A 4 mm hardened steel bar, which leads four fingertips, plugs into a flat link and must neither turn nor go in too far. Your part sits on the bar, against the link, and sees to both.

Datum: the bar's axis where it enters the link's face. The link is 6.5 mm thick and has six 4.1 mm holes in a row, 6 mm apart. Its straight lower edge runs parallel to the row, 4.0 mm below the hole centres, and the part must work in every hole. Outside the link, the bar is straight for only 9.2 mm before its first bend.

The fingers push with 38 N up to 11 mm off the axis, so the twist is 0.42 N m. The bar is most highly stressed right here; don't weaken it. Patients pull the bar out and plug it in by hand, and should see at a glance which end goes in. 500 a year.

The link's lower edge lies equally far from every hole, so a lip under it stops the turning. The lip is 8 mm wide, 2 mm thick and reaches 3 mm under the link, with a gap of 0.06 mm. Over half its width, and with the bar's play in its hole, that allows less than 2 degrees of turn.

The twist puts 0.42 N m / 4 mm = 105 N on one side edge of the lip, so only part of its width carries. Counting 3 mm of it, with the force at the tip, gives 105 × 3 / (3 × 2² / 6) = 158 MPa at the root. 6061-T6 yields at about 275 MPa, so the lip holds. The block's flat face rests on the link and sets how far the bar goes in.

A cross pin would need a hole through the bar where it bends most. Instead the block is bonded on, over 8.5 mm of the straight part, and an M3 set screw backs up the bond.

Lip, outline and bore are milled in one set-up, so the lip stays true to the bar. Red anodising marks the end that plugs in.

CAD program (FreeCAD, mm):

```python
"""Bar block. Bonded on the bar and set by a screw, so that the bar stays whole where it bends most; its lip lies under the end link and keeps the bar from turning. The origin is where the bar's axis enters the link's face; y points down, to the link's lower edge, and z into the link."""

import FreeCAD as App
import Part
from FreeCAD import Vector

PRESS = 0.02
LEAD_IN = 0.3
END_LINK_EDGES = (-6, 7.5)
BAR_HOLES = [(21 + 6 * k, 3.5) for k in range(6)]
BAR = 4
BLOCK_LENGTH, BLOCK_WIDTH, BLOCK_LIP, BLOCK_TOP, BLOCK_SCREW_Z = 8.5, 8, 3, -5.5, -4


def seat(diameter, depth):
    """Reamed or bored seat with a lead-in, down from the origin."""
    hole = Part.makeCylinder(diameter / 2, depth, Vector(0, 0, 0), Vector(0, 0, -1))
    lead_in = Part.makeCone(diameter / 2 + LEAD_IN, diameter / 2, LEAD_IN, Vector(0, 0, 0), Vector(0, 0, -1))
    return hole.fuse(lead_in)


under = END_LINK_EDGES[1] - BAR_HOLES[0][1] + 0.06
block = Part.makeBox(BLOCK_WIDTH, under + 2 - BLOCK_TOP, BLOCK_LENGTH + BLOCK_LIP, Vector(-BLOCK_WIDTH / 2, BLOCK_TOP, -BLOCK_LENGTH))
corners = [
    e for e in block.Edges
    if abs(e.CenterOfMass.y - BLOCK_TOP) < 0.01 and abs(abs(e.CenterOfMass.x) - BLOCK_WIDTH / 2) < 0.01
]
block = block.makeFillet(1, corners)
block = block.cut(Part.makeBox(20, 20, 20, Vector(-10, under - 20, 0)))
block = block.cut(seat(BAR + PRESS, BLOCK_LENGTH + 1))
block = block.cut(Part.makeCylinder(1.5, -BLOCK_TOP, Vector(0, BLOCK_TOP, BLOCK_SCREW_Z), Vector(0, 1, 0)))

result = block.removeSplitter()
Part.show(result)
```
